A robot's wrist body is screwed to a hub, and the two must share one axis within a few hundredths. Both have a 106 mm bore at the joint, so centre them from the inside. With the joint face as datum, the hub's bore is open for 4 mm, down to a bearing's outer ring. The body's bore is 4.2 mm deep. A sleeve of 95 mm diameter turns in the middle. It is already in place when this part goes in, and the gear teeth on its end measure 98.4 mm across. Screws and a dowel carry torque and load. The bearing must not be squeezed. Some grease gets there. 300 a year.

With equal bores on both sides, a loose ring can centre the joint, and neither larger piece needs a spigot of its own.

The outside is 105.97 mm, which leaves 0.03 mm in each bore: close enough to centre, free enough to assemble by hand. The ring is 8 mm long, 4 mm in each part. The two bores offer 8.2 mm, so 0.2 mm stays free and the screws don't press on the bearing.

The ring has to pass over the gear teeth, which sets the bore at 100 mm, 0.8 mm clear of them all round. Once seated, it stands 2.5 mm off the turning sleeve. The wall is then 3 mm.

Only the outside needs accuracy. The ring is turned from C45 tube and ground there, then blackened against rust in storage.

The model, in CadQuery:

```python
"""Pilot ring. Centres the roll body on its hub.

The joint face is at z = -46, with the hub below it and the body above."""

import cadquery as cq

EDGE = 0.5  # lead-in of seats and turned edges
PLAY = 0.03  # off the shaft of a slip fit

ROLL_FACE = 46

# angular thin section bearing 90 x 106 x 8
SLEEVE_BEARING_OUTSIDE = 106
SLEEVE_BEARING_WIDTH = 8
SLEEVE_BEARING_Z = -58
SPIGOT_H = 4
SLEEVE_SHOULDER = SLEEVE_BEARING_Z + SLEEVE_BEARING_WIDTH

result = (
    cq.Workplane("XY")
    .workplane(offset=SLEEVE_SHOULDER)
    .circle((SLEEVE_BEARING_OUTSIDE - PLAY) / 2)
    .circle((SLEEVE_BEARING_OUTSIDE - 6) / 2)
    .extrude(SPIGOT_H - ROLL_FACE - SLEEVE_SHOULDER)
    .edges("%CIRCLE")
    .chamfer(EDGE)
)
```
